- A spacecraft's side panel must shed 12 W to dark space at this spot, with its aluminium skin at 20 °C.
- Datum: the middle of the spot, on the skin.
- An insulating blanket covers the panel and billows up to 30 mm off it. It can be cut open here, and its edge can lie over whatever is fixed to the skin.
- A folded solar wing's arm passes over the spot during launch, 46 mm off the skin.
- Screw heads, 8.5 mm across, stand 135 mm below and 165 mm above the datum, both 20 mm to one side.
- Vacuum, launch vibration; no sun on this face when it matters.
- One a year.

The radiating face has to stand clear of the blanket yet pass under the wing's arm. I set it 30 mm off the skin, level with the highest billows and 16 mm below the arm.

It is a hat section folded from 1 mm aluminium 5052 and painted white. The face is 320 × 215 mm. The 215 mm runs between the two screw heads and leaves over 20 mm to each. Two feet reach 14 mm out from the legs and are bonded to the skin; the blanket's edge covers them.

At 20 °C and an emissivity of 0.85, 0.069 m² would give off 24 W. Heat enters only at two edges, though, and the middle runs cooler through such thin sheet. I expect about 18 W, to be tested. Thicker sheet would even that out, but 12 W doesn't need it.

The part in FreeCAD (millimetres):

```python
"""Drive radiator."""

import FreeCAD as App
import Part
from FreeCAD import Vector

RADIATOR_T, RADIATOR_FOOT = 1, 14
width, length, height = 320, 215, 30


def outline(corners, y):
    """A polygon with square corners as a face in XZ; corners lists (x, z, radius)."""
    points = [Vector(x, y, z) for x, z, _ in corners]
    edges, last = [], points[-1]
    for k, p in enumerate(points):
        radius = corners[k][2]
        if not radius:
            edges.append(Part.makeLine(last, p))
            last = p
            continue
        following = points[(k + 1) % len(points)]
        start = p + (points[k - 1] - p).normalize() * radius
        end = p + (following - p).normalize() * radius
        centre = start + end - p
        middle = centre + (p - centre).normalize() * radius
        edges.append(Part.makeLine(last, start))
        edges.append(Part.Arc(start, middle, end).toShape())
        last = end
    return Part.Face(Part.Wire(edges))


# Hat section; the inside radius is one thickness
t = RADIATOR_T
side = width / 2
tip = side - t / 2 + RADIATOR_FOOT
right = [(-tip, 0, 0), (-side + t, 0, 2 * t), (-side + t, height - t, t),
         (side - t, height - t, t), (side - t, 0, 2 * t), (tip, 0, 0)]
left = [(-tip, t, 0), (-side, t, t), (-side, height, 2 * t),
        (side, height, 2 * t), (side, t, t), (tip, t, 0)]

result = outline(right + left[::-1], -length / 2).extrude(Vector(0, length, 0))
Part.show(result)
```
